- Holds a camera inside a closed pod, so that camera and rear wall draw out together for service.
- Datum: the rear wall's inner face, on the pod's centre line; distances run forward.
- Rear wall: two M4 threads, 18 mm below the centre line and 14 either side.
- Camera: up to 0.3 kg, underside 37 mm below the centre line. It has M3 threads 15 mm either side, at 88 and 122 mm. Two camera types share this pattern; the longer one's plug begins 30 mm from the wall.
- Room: the pod's floor is 47 mm below the centre line, and a flange at one side leaves 38 mm from the middle. The front wall stands at 148.
- The pod tilts from 30° down to straight up. It is dry inside.
- 200 a year.

One angle of sheet does the job: a shelf under the camera and a foot against the rear wall. It is laser cut from 3 mm 5052 and folded once, so there is nothing to weld or align.

The shelf is 48 mm wide and 134 long, which carries it past the front pair of camera screws. Its top lies at the camera's underside. Below it 7 mm stay free, enough for the M3 heads.

The foot rises 30 mm and ends 10 mm below the centre line. It takes two 4.5 mm holes for the wall's screws and stays behind the longer camera's plug.

The shelf stands out like a bracket, so sag matters more than strength. With 0.3 kg at 105 mm it bends by about 0.15 mm, at 4 MPa. The four 3.4 mm holes fit both cameras, so one sled serves either pod.

CAD program (build123d, mm):

```python
"""Camera sled. The origin is on the pod's centre line, 74 in front of the rear wall's inner face; z points forward, and y is up."""

from build123d import *

Y = Vector(0, 1, 0)
Z = Vector(0, 0, 1)
SIDES = (-1, 1)
ON_BASE = (Align.CENTER, Align.CENTER, Align.MIN)
POD_TUBE = 154
POD_SPIGOT = 3
SLED_Y = -37
SLED_WIDTH = 48
SLED_SHEET = 3
SLED_END = 60
SLED_SCREWS, CAMERA_SCREWS = ((-14, -18), (14, -18)), [(s * 15, z) for s in SIDES for z in (14, 48)]
CLEARANCE = {3: 3.4, 4: 4.5, 5: 5.5, 6: 6.6, 8: 9}


def at_height(points, z):
    return [(p[0], p[1], z) for p in points]


def outline(*corners, plane=Plane.XY):
    """A sketch from (x, y) or (x, y, corner radius), counter-clockwise."""
    with BuildSketch(plane) as shape:
        Polygon(*[c[:2] for c in corners], align=None)
        for x, y, radius in [c for c in corners if len(c) > 2]:
            fillet(shape.vertices().sort_by_distance((x, y, 0))[0], radius)
    return shape.sketch


def facing(points, way):
    return [Plane(p, z_dir=way).location for p in points]


def rounds(points, way, diameter, length, mode=Mode.ADD):
    with Locations(*facing(points, way)):
        Cylinder(diameter / 2, length, align=ON_BASE, mode=mode)


def holes(points, way, diameter, depth):
    rounds(points, way, diameter, depth, Mode.SUBTRACT)


POD_ROOM = POD_TUBE / 2 - POD_SPIGOT

low, back, t = SLED_Y - SLED_SHEET, -POD_ROOM, SLED_SHEET
with BuildPart() as sled:
    extrude(outline((low, back, 2 * t), (-10, back), (-10, back + t), (SLED_Y, back + t, t), (SLED_Y, SLED_END), (low, SLED_END), plane=Plane.YZ),
            amount=SLED_WIDTH / 2, both=True)
    holes(at_height(SLED_SCREWS, back), Z, CLEARANCE[4], t)
    holes([(x, low, z) for x, z in CAMERA_SCREWS], Y, CLEARANCE[3], t)

result = sled.part
```
